- Purpose: ends a flat welded vacuum body in a joint that can be opened for service.
- Datum: centre of the body's mouth.
- Body: 74 x 30 mm outside with 1 mm edges, at most 68 x 25 mm inside; welded from the inside.
- A mechanism 67.4 mm wide and 21.8 mm thick is drawn out through it.
- Bonnet above: a spigot of 79.9 x 36.9 mm with 8 mm corners, 1 mm high. It must flatten a 1 mm soft aluminium wire to 0.7 mm as the plates meet.
- Eight M5 screws at (±39, ±24) and (±24, ±24), 2.7 kN each. Each reaches at least 5.5 mm into this part.
- Room: 89 x 60 mm.
- Ultra-high vacuum, baked at 150 °C.
- 400 needed yearly.

The joint face must stay flat under 21.6 kN of screw force and survive welding. I mill it from 304L plate, 89 x 60 x 8 mm, and cut the gland only after the weld.

- A socket, 74.2 x 30.2 mm and 2 mm deep, locates the body.
- The window is 70 x 27 mm, 1 mm wider all round than the body's inside. That leaves a ledge where the torch can lay the inner seam. The mechanism passes with 1.3 mm to spare each side.
- The gland is 80 x 37 mm and 1.7 mm deep: 1 mm for the bonnet's spigot and 0.7 mm for the flattened wire.
- A 1 mm chamfer at the window leads the mechanism in and still leaves a 4 mm floor for the wire.
- The M5 holes go right through, so they can be tapped and washed clean.

CAD program (CadQuery, mm):

```python
"""Top flange. Its underside is z = 0, so the centre of the body's mouth lies at z = 2; the bonnet is above."""

import cadquery as cq

EDGE = 0.4
CASE_W = 74
CASE_T = 30
CASE_EDGE = 1
PLATE_L = 89
PLATE_W = 60
PLATE_T = 8
PLATE_R = 2
CORNER_SPAN, FOOT_SPAN, BOLT, CORNER_SINK = 78, 48, 5, 6
SOCKET, SOCKET_PLAY, WINDOW_L, WINDOW_W, WINDOW_R, LEAD_IN = 2, 0.2, 70, 27, 3.3, 1
GLAND_L = 80
GLAND_W = 37
GLAND_R = 8
SPIGOT_H = 1
WIRE_SET = 0.7
GLAND_DEPTH = SPIGOT_H + WIRE_SET
GLAND_FLOOR = PLATE_T - GLAND_DEPTH


def grid(across, along):
    return [(i * across / 2, j * along / 2) for i, j in ((1, 1), (-1, 1), (-1, -1), (1, -1))]


def rounded_block(length, width, radius, height, z=0):
    return (
        cq.Workplane("XY", origin=(0, 0, z))
        .box(length, width, height, centered=(True, True, False))
        .edges("|Z")
        .fillet(radius)
    )


CORNER_HOLES, FOOT_HOLES = grid(CORNER_SPAN, FOOT_SPAN), grid(FOOT_SPAN, FOOT_SPAN)

flange = rounded_block(PLATE_L, PLATE_W, PLATE_R, PLATE_T).faces("|Z").edges().chamfer(EDGE)
flange = flange.cut(rounded_block(GLAND_L, GLAND_W, GLAND_R, GLAND_DEPTH, GLAND_FLOOR))

# wider than the case's mouth, which leaves a ledge for the inside weld
flange = flange.cut(rounded_block(WINDOW_L, WINDOW_W, WINDOW_R, PLATE_T))
window_rim = cq.selectors.BoxSelector(
    (-WINDOW_L / 2 - LEAD_IN, -WINDOW_W / 2 - LEAD_IN, GLAND_FLOOR - LEAD_IN),
    (WINDOW_L / 2 + LEAD_IN, WINDOW_W / 2 + LEAD_IN, GLAND_FLOOR + LEAD_IN),
)
flange = flange.edges(window_rim).chamfer(LEAD_IN)

flange = flange.cut(
    rounded_block(CASE_W + SOCKET_PLAY, CASE_T + SOCKET_PLAY, CASE_EDGE + SOCKET_PLAY, SOCKET)
)

flange = flange.faces("<Z").workplane(origin=(0, 0, 0)).pushPoints(FOOT_HOLES).hole(BOLT)
flange = (
    flange.faces("<Z")
    .workplane(origin=(0, 0, 0))
    .pushPoints(CORNER_HOLES)
    .cskHole(BOLT, CORNER_SINK, 90)
)

result = flange
```
